Connects a ball nut to the vertical saddle that it drives. Datum: the screw's axis, with z = 0 where the nut's flange bears from below and y positive to the rear.

The nut's body is 24 mm in diameter and passes up through the bracket. Its flange has 4.5 holes on a 32 mm circle, at 0, 45, 135 and 180 degrees from x toward the rear. The saddle's flat face is at y = -21, with 4.5 holes at x ±12, z 6 and 22.

Guide blocks sit on the same saddle. They occupy x beyond ±17.5 below z = -0.6 and above z = 28.6. The rails between them start at x ±25, and the housing's back wall is at y = 24.

The screw pushes with 340 N when running and holds up to 680 N. The nut must be free to find the screw's own line during assembly. Quantity: 200 a year.

Between the guide blocks there is 29.2 mm of height, and I use 28 of it. Height is what this joint needs: 680 N acts 21 mm from the saddle, giving 14.3 N m, and the two rows of screws are 16 mm apart. That is about 450 N on each M4 screw of the pulled row, well within its strength.

The rest is a plain block of 6061, 42 wide and 38 deep, clear of rails and back wall. The bore is 24.5, so the nut has 0.5 mm of play and settles on the screw's line before its flange is tightened.

The face that the flange bears on is milled square to the face on the saddle, so the nut can't lean to front or rear; the loose bore can't align it. Sideways the bracket can turn by about 1 degree in the saddle's 4.5 holes, so its screws there are tightened only once it lies flat on the flange. The flange threads are 8 deep. Those toward the saddle are 7.5 deep, and at x ±12 they end in solid metal beside the bore.

CAD program (CadQuery, mm):

```python
"""Nut bracket."""

import math

import cadquery as cq

BOTH = (-1, 1)
PITCH = {3: 0.5, 4: 0.7, 5: 0.8, 6: 1, 8: 1.25}
RAILS = {12: dict(high=8, pitch=25, top=13, gap=3, wide=27, long=34.7, holes=(15, 20), deep=3.5),
         15: dict(high=10, pitch=40, top=16, gap=4, wide=32, long=42.1, holes=(20, 25), deep=4)}  # miniature profile rails
Z_SEAT = -8
NUT_D = 24
NUT_PCD = 32
NUT_BRACKET = (42, 17, 28)
NUT_PLAY = 0.5  # the nut finds the screw's line before its own screws are tightened

Z_SADDLE_BACK = Z_SEAT - RAILS[12]["top"]
NUT_SCREWS = [(NUT_PCD / 2 * math.cos(math.radians(a)), NUT_PCD / 2 * math.sin(math.radians(a)))
              for a in (0, 45, 135, 180)]
NUT_BRACKET_SCREWS = [(z, s * 12) for s in BOTH for z in (6, 22)]


def tap(body, face, points, m, depth):
    """Threads under a joint face; a blind one is drilled on past its thread."""
    thread = face.pushPoints(points).circle(m / 2).extrude(depth)
    drill = face.pushPoints(points).circle(round(m - PITCH[m], 1) / 2).extrude(depth + 1.6 * PITCH[m])
    return body.cut(thread).cut(drill)


wide, rear, high = NUT_BRACKET
bracket = (
    cq.Workplane("XY")
    .center(0, (Z_SADDLE_BACK + rear) / 2)
    .rect(wide, rear - Z_SADDLE_BACK)
    .extrude(high)
    .cut(cq.Workplane("XY").circle((NUT_D + NUT_PLAY) / 2).extrude(high))
)
bracket = tap(bracket, cq.Workplane("XY"), NUT_SCREWS, 4, 8)
bracket = tap(bracket, cq.Workplane("ZX", origin=(0, Z_SADDLE_BACK, 0)), NUT_BRACKET_SCREWS, 4, 7.5)

result = bracket
```
